Each of two cameras looks straight down from a 50 mm square steel beam. A bracket joins camera to beam.

- On the beam's upright front face: two M5 threads, 56 mm apart, at mid-height. This is the datum.
- On the side of the camera toward the beam (its body is 29 mm square and 42 mm long): two M3 threads, 20 mm apart and 6 mm deep. They must sit 36 mm above the datum.
- Camera and lens weigh 160 g.
- The height must be settable by at least 3 mm up and down, so that both cameras see at the same scale.
- Stray reflections near the lens are unwelcome.
- 240 a year.

Both faces are upright and parallel, so a flat plate is enough and nothing needs folding. It is laser-cut from 5 mm 6061, 80 × 78 mm, and anodised black against reflections.

Two upright slots, 5.5 mm wide and 13.5 mm long, fit the beam's threads and give 4 mm of travel each way. They don't keep the camera level: with one screw high in its slot and the other low, the plate can tilt by over 7 degrees. So before the screws are tightened, the plate's upper edge is set parallel to the beam's top face, measured from above at both ends. The plate covers the beam's full 50 mm face, so it lies flat at any height.

The thickness suits the camera's screws: 5 mm of plate and 5 mm of thread make a stock M3 x 10, which stops 1 mm short of the bottom of the hole. The 160 g load is too small to matter at this thickness.

The part in CadQuery (millimetres):

```python
"""Camera bracket."""

import cadquery as cq

CLEAR = {3: 3.4, 4: 4.5, 5: 5.5, 6: 6.6, 8: 9}
SKIN = 1.5
RAIL = 40
PLATE_T = 10
HOOD_Z = 1750
LIGHT_AT = (260, -172)
WELL_H = 45
CAMERA, CAMERA_Z, CAMERA_BRACKET, CAMERA_SLOTS = 29, 45, (80, 78, 5), 56
CAMERA_BEAM = 50
SIDES = (-1, 1)

CAMERA_BEAM_AT = (LIGHT_AT[1] + CAMERA / 2 + CAMERA_BRACKET[2] + CAMERA_BEAM / 2, HOOD_Z + SKIN + RAIL + PLATE_T + CAMERA_BEAM / 2)
CAMERA_RISE = HOOD_Z + SKIN + WELL_H + CAMERA_Z + 21 - CAMERA_BEAM_AT[1]


def make_camera_bracket():
    """From the middle of the beam's front face; its slots set the camera's height."""
    w, h, t = CAMERA_BRACKET
    return (
        cq.Workplane("XY")
        .center(0, (h - CAMERA_BEAM) / 2)
        .rect(w, h)
        .extrude(t)
        .edges("|Z")
        .fillet(5)
        .faces(">Z")
        .workplane(origin=(0, 0, 0))
        .pushPoints([(i * CAMERA_SLOTS / 2, 0) for i in SIDES])
        .slot2D(CLEAR[5] + 8, CLEAR[5], 90)
        .cutThruAll()
        .faces(">Z")
        .workplane(origin=(0, 0, 0))
        .pushPoints([(i * 10, CAMERA_RISE) for i in SIDES])
        .hole(CLEAR[3])
    )


result = make_camera_bracket()
```
